- Sits on the end of a rocking shaft; works an air valve's roller and carries the magnet that triggers a counter.
- Angles: about the shaft, from the roller's direction, positive as the press closes, which is clockwise seen from the shaft's free end. Position A is 38.2° before closed; the shaft also goes back 21.3° from A.
- Shaft end: Ø11.9, 11 mm long from a shoulder with a 0.5 mm corner radius. In A its flat, 5 mm from the axis, faces −93.5°.
- Roller: Ø8 x 8, centred 5 mm from the shoulder. Its axis is held 28 mm from the shaft's; the valve switches at 27, and the roller is free at 26. It must switch 12.7° after A and stay released until closed.
- Magnet: in a screw M6 x 18; must point to 130° when closed. The reed switch's face is 25.5 mm from the axis.
- Roller spring: about 2 N. Dry, under a cover.
- 300 a year.

With only a light roller to push, the cam can be acetal. It runs dry against the roller and does not disturb the magnet. It is milled from plate as a disc, 10 mm thick.

The rim follows from the roller: 28 − 4 = 24 mm of radius holds the valve in. A flat 21.5 mm from the axis releases it, 0.5 mm below the roller's free position, so the roller hangs clear there. The roller passes its switching point when the flat's normal is still 19.2° away (cos = 25.5 / 27). The normal therefore lies at −31.9° in position A.

The magnet's hole is at 91.8° in A, which brings it to 130° when closed. The magnet screw goes down to the shaft and leaves about 1.5 mm to the reed switch.

An M5 set screw bears on the shaft's flat, so the cam's timing cannot slip. The bore's edge is countersunk to clear the shaft's corner radius.

The part in build123d (millimetres):

```python
"""Switch cam. As the dies shut, it swings the magnet up to the reed switch, and its flat lets a roller valve open."""

from math import acos, atan2, cos, degrees, dist, radians, sin, tan
from build123d import *

RIGHT = (1, 0, 0)
DOWN = (0, 0, -1)
STANDS, HANGS = (Align.CENTER, Align.CENTER, Align.MIN), (Align.CENTER, Align.CENTER, Align.MAX)


def polar(centre, radius, angle):
    return centre[0] + radius * cos(radians(angle)), centre[1] + radius * sin(radians(angle))


def heading(start, end):
    return degrees(atan2(end[1] - start[1], end[0] - start[0]))


ROOT_R = 0.5  # inside corners of hardened pieces
RAM_Y = -88
TOP_PIN, SHAFT = (RAM_Y, 447), (-36.5, 392)
LINK_L = 38
CRANK_R = 20
CONROD_L = 31.5
LEVER_R = 71.5
LEVER_SPREAD = 109
SHORT_STROKE = 5.4
SHUT_SHORT = 0.5  # the toggle stops so far short of straight: 25 kN at 5 bar, and at 6 bar it stalls at about 31


def linkage(opening):
    """Ram pin, knee, crank pin and rod pin when the dies stand so far apart."""
    drop = LINK_L - (SHUT_SHORT + opening) / 2
    knee = polar(TOP_PIN, LINK_L, degrees(acos(drop / LINK_L)) - 90)
    span = dist(SHAFT, knee)
    crank = heading(SHAFT, knee) - degrees(acos((span**2 + CRANK_R**2 - CONROD_L**2) / (2 * span * CRANK_R)))
    return (RAM_Y, TOP_PIN[1] - 2 * drop), knee, polar(SHAFT, CRANK_R, crank), polar(SHAFT, LEVER_R, crank - LEVER_SPREAD)


RAM_PIN, KNEE, CRANK_PIN, ROD_PIN = linkage(SHORT_STROKE)
ROD_PIN_SHUT = linkage(0)[3]
LEVER_ANGLE = heading(SHAFT, ROD_PIN)
LEVER_TO_SHUT = heading(SHAFT, ROD_PIN_SHUT) - LEVER_ANGLE
STEM_PRESS = 2
ROLLER_D = 8
ROLLER_SWITCH = 1
CAM_R = 24
CAM_T = 10
CAM_BORE = 12
HOLD_OPENING, CAM_LOW = 2.5, CAM_R - STEM_PRESS - 0.5  # a flat on the cam frees its roller so far from shut, where the dies take hold of the terminal
CAM_LOW_ANGLE = LEVER_ANGLE - heading(SHAFT, linkage(HOLD_OPENING)[3]) - degrees(acos((CAM_LOW + ROLLER_D / 2) / (CAM_R + ROLLER_D / 2 - STEM_PRESS + ROLLER_SWITCH)))
REED_ANGLE, CAM_SCREW_ANGLE = 130, LEVER_ANGLE - 90
MAGNET_D = 6


def block(x, y, z, mode=Mode.ADD):
    with Locations((sum(x) / 2, sum(y) / 2, sum(z) / 2)):
        Box(*(abs(b - a) for a, b in (x, y, z)), mode=mode)


def facing(point, way, x_way=None):
    """The place whose z runs that way."""
    return Plane(point, x_dir=x_way, z_dir=way).location


def bore(points, way, d, depth):
    """Flat-bottomed or through holes from points on a face."""
    with Locations(*[facing(p, way) for p in points]):
        Cylinder(d / 2, depth, align=STANDS, mode=Mode.SUBTRACT)


def sink(points, way, d, angle=90):
    with Locations(*[facing(p, way) for p in points]):
        Cone(d / 2, 0, d / 2 / tan(radians(angle / 2)), align=STANDS, mode=Mode.SUBTRACT)


MAGNET_ANGLE = REED_ANGLE - LEVER_TO_SHUT

with BuildPart() as cam:
    Cylinder(CAM_R, CAM_T, align=HANGS)
    Hole(CAM_BORE / 2)
    sink([(0, 0, 0)], DOWN, CAM_BORE + 2 * ROOT_R)
    with Locations(Rot(0, 0, CAM_LOW_ANGLE)):
        block((CAM_LOW, 2 * CAM_R), (-CAM_R, CAM_R), (-CAM_T, 0), Mode.SUBTRACT)
    with Locations(Rot(0, 0, CAM_SCREW_ANGLE)):
        bore([(0, 0, -CAM_T / 2)], RIGHT, 5, CAM_R)
    with Locations(Rot(0, 0, MAGNET_ANGLE)):
        bore([(0, 0, -CAM_T / 2)], RIGHT, MAGNET_D, CAM_R)

result = cam.part
```
